Technicians must reach the electrics under a machine's deck without removing the two slide units that stand on it. We need a removable hatch in that deck, flush with its top. The deck will be cut to suit.

Datum: centreline (x), console's nose (y); the console ends at y 65.

- Slide units: inner edges at x ±117. Above the deck, their carriages reach in to x ±103 at a height of 17, and the tables on them to x ±91 at 46. Wherever they stand, they are over the hatch. At mid-travel the tables lie from y 235 to 550.
- Terminals below: x -105 to 92, y 129 to 580.
- Deck: 3 thick, lying on three cross bars 20 wide, at y 105, 410 and 605. The bars can take M3 threads.
- A stand, 176 wide, from y 347 to 641, sits on the hatch and is lifted off first. It screws to the bars through the hatch: M5 at x ±79, y 410 and 605. Two 5 mm dowels rise 8 from the bar at x ±50, y 410.
- An earth lead on M4, underneath.

Stand and load weigh 6 kg and take a 50 N push. 300 a year.

To sit flush on the same bars as the deck, the hatch has to be 3 mm thick too. It is laser-cut 5052-H32.

It is 230 mm wide, which leaves 2 mm to each slide unit and clears the outermost terminal by 10 mm. The carriages overhang it by 12 mm on each side, so it can't lift straight out. It rises 14 mm, which clears the dowels by 6 mm and leaves 3 mm under the carriages, and draws out to the rear. It runs from y 65.5 to y 636, past the last terminal. Most of the rear seam then lies under the stand, which ends at y 641. The rear corners have a 25 mm radius. The countersunk screws leave the hatch no room to shift, so its front edge stands 0.5 mm back from the console. At y 65 it would have no gap there, and a sheet cut slightly long wouldn't go in.

Four countersunk M3 screws at x ±108 hold it to the front and rear bars, with their heads flush. The tables can stand over these screws. Pushed to mid-travel, they leave all four free, at y 105 and 605. The stand's screws and dowels pass through 5.5 mm holes, so the bars locate the stand, not the hatch. Its load goes straight into the bars at y 410 and 605.

A 4.5 mm hole at x -100, y 565, beside the stand, takes the earth stud. As the hatch draws out, stud and lug must pass over the 3 mm deck behind it, so they may hang 11 mm at most. An M4x12 screw from above hangs 9 mm. The lead needs a loop, to follow the hatch until the stud is at hand and the lead can come off. The sheet stays bare, because an anodised surface would insulate it.

CAD program (CadQuery, mm):

```python
"""Deck hatch. Over every terminal, fuse and drive. With the stand lifted off its dowels, it rises clear of them and draws out to the rear."""

import cadquery as cq


def both(size):
    return (-size, size)


def grid(xs, ys):
    """Every point that the given coordinates make."""
    return [(x, y) for x in xs for y in ys]


CLEAR = {3: 3.4, 4: 4.5, 5: 5.5, 6: 6.6, 8: 9}
SINK = 2.24  # ISO 10642: head across, in diameters
BASE_FRONT = 65
DECK_T = 3
BAR_Y = (105, 410, 605)
HATCH_HALF = 115
HATCH_FRONT = BASE_FRONT + 0.5  # a gap to the console
HATCH_REAR = 636
HATCH_R = 25
HATCH_SCREW_X = 108
HATCH_SCREWS = grid(both(HATCH_SCREW_X), BAR_Y[::2])
STAND_SCREWS = grid(both(79), BAR_Y[1:])
STAND_DOWELS = grid(both(50), BAR_Y[1:2])
HATCH_EARTH = (-100, 565)


result = (
    cq.Workplane("XY", origin=(0, HATCH_FRONT, -DECK_T))
    .box(2 * HATCH_HALF, HATCH_REAR - HATCH_FRONT, DECK_T, centered=(True, False, False))
    .edges("|Z and >Y")
    .fillet(HATCH_R)
    .faces(">Z")
    .workplane(origin=(0, 0, 0))
    .pushPoints(HATCH_SCREWS)
    .cskHole(CLEAR[3], SINK * 3, 90)
    .pushPoints(STAND_SCREWS + STAND_DOWELS)
    .hole(CLEAR[5])
    .pushPoints([HATCH_EARTH])
    .hole(CLEAR[4])
)
```
